Flat inductive sensors with a 2 mm range sit on the side of a lift's column and of its cross slide, 5 mm proud of the surface, and each moving carriage needs a target that passes them without touching. The carriage's side is flush with that surface and has two M3 threads 50 mm apart along the stroke; measured down from them, the sensors cover 29 to 45 mm on the column and 21 to 37 mm on the cross slide, and on the column spare screws with 2.4 mm high heads start at 38 mm. One piece must serve both places, three to a lift and 300 a year, with no load but its own weight.

The target must be magnetic steel for the sensor's full range, so it is cut by laser from 2 mm S355 sheet and bent twice.

It is a T. The bar, 62 x 12 mm, carries the two screw holes. The blade, 12 mm wide, steps out by 6 mm through two 30 degree bends, so its inner face passes 1 mm from the sensor's face, half of the 2 mm range. The 2.4 mm screw heads are lower than that step, and the blade ends just before them.

The blade ends 38 mm below the screw holes. On the column it covers 9 mm of the sensor, and on the cross slide nearly the sensor's whole width. That one length lets the same flag serve both places. The bends have a 2 mm inner radius, equal to the sheet's thickness.

The model, in FreeCAD:

```python
"""Flag. X = 0 is the carriage's side, and the blade steps out toward -X. Y = 0 lies 79 mm below the screw holes, down is -Y, and Z runs along the stroke."""

import math
import FreeCAD as App
import Part
from FreeCAD import Vector

SIDES = (-1, 1)
CLEARANCE = {3: 3.4, 4: 4.5, 5: 5.5, 6: 6.6, 8: 9}
SHEET_CORNER = 2
FLAG_Y, FLAG_PITCH, FLAG_W, FLAG_T, FLAG_TIP = 79, 50, 12, 2, 41
FLAG_KNEE, FLAG_STEP, FLAG_R, FLAG_ANGLE = 68, 6, 2, 30  # it steps out over the sensors, and ends just before the spare screws

FLAG_HOLES = [Vector(-FLAG_T, FLAG_Y, s * FLAG_PITCH / 2) for s in SIDES]


def sheet_of(corners, width):
    """A bent sheet from its section's corners, (x, y, radius), centred on Z = 0."""
    points = [Vector(x, y, -width / 2) for x, y, _ in corners]
    sheet = Part.Face(Part.makePolygon(points + points[:1])).extrude(Vector(0, 0, width))
    for radius in sorted({r for _, _, r in corners if r}):
        middles = [Vector(x, y, 0) for x, y, r in corners if r == radius]
        edges = [e for e in sheet.Edges if any(e.CenterOfMass.distanceToPoint(p) < 1e-6 for p in middles)]
        sheet = sheet.makeFillet(radius, edges)
    return sheet


shift, run = FLAG_T * math.tan(math.radians(FLAG_ANGLE / 2)), FLAG_STEP / math.tan(math.radians(FLAG_ANGLE))
root, outer = FLAG_Y - FLAG_W / 2, FLAG_R + FLAG_T
blade = [(0, root, 0), (-FLAG_T, root, 0), (-FLAG_T, FLAG_KNEE + shift, FLAG_R), (-FLAG_T - FLAG_STEP, FLAG_KNEE - run + shift, outer), (-FLAG_T - FLAG_STEP, FLAG_TIP, 0),
         (-FLAG_STEP, FLAG_TIP, 0), (-FLAG_STEP, FLAG_KNEE - run, FLAG_R), (0, FLAG_KNEE, outer)]

length = FLAG_PITCH + FLAG_W
flag = Part.makeBox(FLAG_T, FLAG_W, length, Vector(-FLAG_T, root, -length / 2))
flag = flag.makeFillet(SHEET_CORNER, [e for e in flag.Edges if abs(e.Length - FLAG_T) < 1e-6])
flag = flag.fuse(sheet_of(blade, FLAG_W)).removeSplitter()
for p in FLAG_HOLES:
    flag = flag.cut(Part.makeCylinder(CLEARANCE[3] / 2, FLAG_T, p, Vector(1, 0, 0)))

result = flag
Part.show(result)
```
